At a robot arm's elbow, a hollow corner piece joins the elbow joint's output to the forearm at right angles. The datum is the crossing of both axes. Below it the joint's 100 mm spigot, 11 mm long, enters a mouth at 62 mm and is held by twelve radial M4 countersunk screws at 56 mm. Forward, the forearm's 78 mm spigot, 10 mm long, enters at 74 mm, with twelve M3 screws at 69 mm; this seam is bonded too. The seams' outsides are 110 and 88 mm, for rubber bands 11.5 and 9.5 mm wide. On top sits a 116 mm cap on a rim tilted 15° up toward the forearm, 41.5 mm above the datum, with three M3 screws at 49.5 mm radius. Three thin wires turn the corner inside. The elbow's torque peaks at 200 N m. It works among drips and dust; 30 are needed yearly.

Two round mouths at right angles and a slanted opening, all hollow, suit a casting with a sand core. Thirty a year pay for a pattern but not for a die. A356 casts well and can be machined.

The body is a 116 mm cylinder with a 4.5 mm wall. The forearm's branch starts at 108 mm on the body's axis and tapers to 88 mm, so it is widest where it meets the body, and its wall is 7 mm.

Both mouths are bored to 100 and 78 mm after casting, since they align the arm. They have tapered lead-ins and leave 5 mm of wall for the countersunk heads. At the forearm's mouth the 200 N m acts as bending: 200,000 / 25,600 mm³ = 8 MPa before the screw holes, and still low with them.

The top opening lets a hand guide the wires round the corner. The core leaves three bosses inside it, which are spot-faced and tapped for the cap.

CAD program (CadQuery, mm):

```python
"""Elbow housing."""

import math
import cadquery as cq

ELBOW_OFFSET = 128
ELBOW_BRANCH, ELBOW_CONE_D = 74, 108
CAP_SLANT = 15
SEAM_SCREWS = 12

# The medium joint, whose z axis points at the cap
D = 116
DROP = 66  # from the branch's axis to the output seam
TOP = 68
BAND = 12
RIM = 41.5  # height of the slanted cap seam on the axis
CAP_R = 49.5
CAP_ANGLES = (60, 180, 300)
WALL = 4.5
SPIGOT = 100
GRIP = 11
COLLAR = D - 6

# The small joint, on the branch along x
SMALL_BAND = 10
SMALL_SPIGOT = 78
SMALL_GRIP = 10
SMALL_COLLAR = 94 - 6

ELBOW_DROP = ELBOW_OFFSET - DROP
PITCH = 0.5  # of the cap's M3 screws
CLEARANCE = {3: 3.4, 4: 4.5}
SINK = 2.24  # head of ISO 10642, in diameters
SUNK = 0.3
BOSS_D, BOSS_H, SPOT_D = 9, 13, 10


def turn(profile):
    """Revolves corners (diameter, z) about z."""
    points = [(d / 2, z) for d, z in profile]
    return cq.Workplane("XZ").polyline(points).close().revolve(360, (0, 0, 0), (0, 1, 0))


def branch(profile):
    """Revolves corners (diameter, x) about the branch's axis."""
    points = [(x, d / 2) for d, x in profile]
    return cq.Workplane("XZ").polyline(points).close().revolve(360, (0, 0, 0), (1, 0, 0))


def cap_seats():
    """The spot faces that the cap's columns stand on, just under the slanted rim."""
    seats = []
    for angle in CAP_ANGLES:
        x = CAP_R * math.cos(math.radians(angle))
        y = CAP_R * math.sin(math.radians(angle))
        seats.append((x, y, round(RIM + x * math.tan(math.radians(CAP_SLANT))) - 3))
    return seats


def socket(spigot, grip, end):
    """The bore, with its lead-in, that takes the next spigot."""
    return [(0, end - grip - 0.5), (spigot, end - grip - 0.5), (spigot, end - 0.5), (spigot + 3, end + 1), (0, end + 1)]


def collar_holes(plane, collar, spigot, m):
    """Countersunk holes for a seam's screws, pointing at the collar's axis."""
    r = CLEARANCE[m] / 2
    sink = SINK * m + 2 * SUNK
    depth = (collar - spigot) / 2 + 0.4
    hole = (
        cq.Workplane("XZ")
        .polyline([(0.5, 0), (0.5, sink / 2 + 0.5), (r - sink / 2, r), (-depth, r), (-depth, 0)])
        .close()
        .revolve(360, (0, 0, 0), (1, 0, 0))
        .val()
    )
    return plane.polarArray(collar / 2, 180 / SEAM_SCREWS, 360, SEAM_SCREWS).eachpoint(
        lambda loc: hole.moved(loc), useLocalCoordinates=True
    )


# Outside
neck = BAND + 1 - ELBOW_DROP
skin = turn([(0, -ELBOW_DROP), (COLLAR, -ELBOW_DROP), (COLLAR, neck), (D, neck + 3), (D, TOP), (0, TOP)]).union(
    branch([(0, 0), (ELBOW_CONE_D, 0), (SMALL_COLLAR, ELBOW_BRANCH - SMALL_BAND - 2), (SMALL_COLLAR, ELBOW_BRANCH), (0, ELBOW_BRANCH)])
)

# Inside, less the bosses for the cap's screws
neck = BAND + 3 - ELBOW_DROP
inside = D - 2 * WALL
room = turn(
    [
        (0, -ELBOW_DROP - 1),
        (SPIGOT - 4, -ELBOW_DROP - 1),
        (SPIGOT - 4, neck),
        (inside, neck + 8),
        (inside, TOP + 1),
        (0, TOP + 1),
    ]
).union(
    branch(
        [
            (0, 0),
            (ELBOW_CONE_D - 14, 0),
            (SMALL_SPIGOT - 4, ELBOW_BRANCH - SMALL_BAND - 2),
            (SMALL_SPIGOT - 4, ELBOW_BRANCH + 1),
            (0, ELBOW_BRANCH + 1),
        ]
    )
)
for (x, y, z), angle in zip(cap_seats(), CAP_ANGLES):
    boss = (
        cq.Workplane("XY", origin=(0, 0, z - BOSS_H))
        .moveTo(CAP_R, -BOSS_D / 2)
        .lineTo(D / 2 + 10, -BOSS_D / 2)
        .lineTo(D / 2 + 10, BOSS_D / 2)
        .lineTo(CAP_R, BOSS_D / 2)
        .threePointArc((CAP_R - BOSS_D / 2, 0), (CAP_R, -BOSS_D / 2))
        .close()
        .extrude(TOP + 20 - (z - BOSS_H))
        .rotate((0, 0, 0), (0, 0, 1), angle)
    )
    room = room.cut(boss)

part = (
    skin.cut(room)
    .cut(branch(socket(SMALL_SPIGOT, SMALL_GRIP, ELBOW_BRANCH)))
    .cut(turn([(d, -z) for d, z in socket(SPIGOT, GRIP, ELBOW_DROP)]))
)

# Slanted rim
slant = math.radians(CAP_SLANT)
rim_plane = cq.Plane(
    origin=(0, 0, RIM),
    xDir=(math.cos(slant), 0, math.sin(slant)),
    normal=(-math.sin(slant), 0, math.cos(slant)),
)
part = part.cut(cq.Workplane(rim_plane).rect(2 * D, 2 * D).extrude(D))

# Spot faces and tapped holes for the cap's screws, each ending in the drill's point
tap, tap_depth = 3, 8
drill = tap - PITCH
depth = tap_depth + 2.5 * PITCH
thread = turn([(0, 0.4), (tap, 0.4), (tap, -tap_depth), (drill, -tap_depth), (drill, -depth), (0, -depth - 0.3 * drill)])
for x, y, z in cap_seats():
    part = part.cut(cq.Workplane("XY", origin=(x, y, z)).circle(SPOT_D / 2).extrude(TOP - z))
    part = part.cut(thread.translate((x, y, z)))

# Seam screws
part = part.cut(collar_holes(cq.Workplane("XY", origin=(0, 0, BAND / 2 - ELBOW_DROP)), COLLAR, SPIGOT, 4))
part = part.cut(collar_holes(cq.Workplane("YZ", origin=(ELBOW_BRANCH - SMALL_BAND / 2, 0, 0)), SMALL_COLLAR, SMALL_SPIGOT, 3))

result = part
```
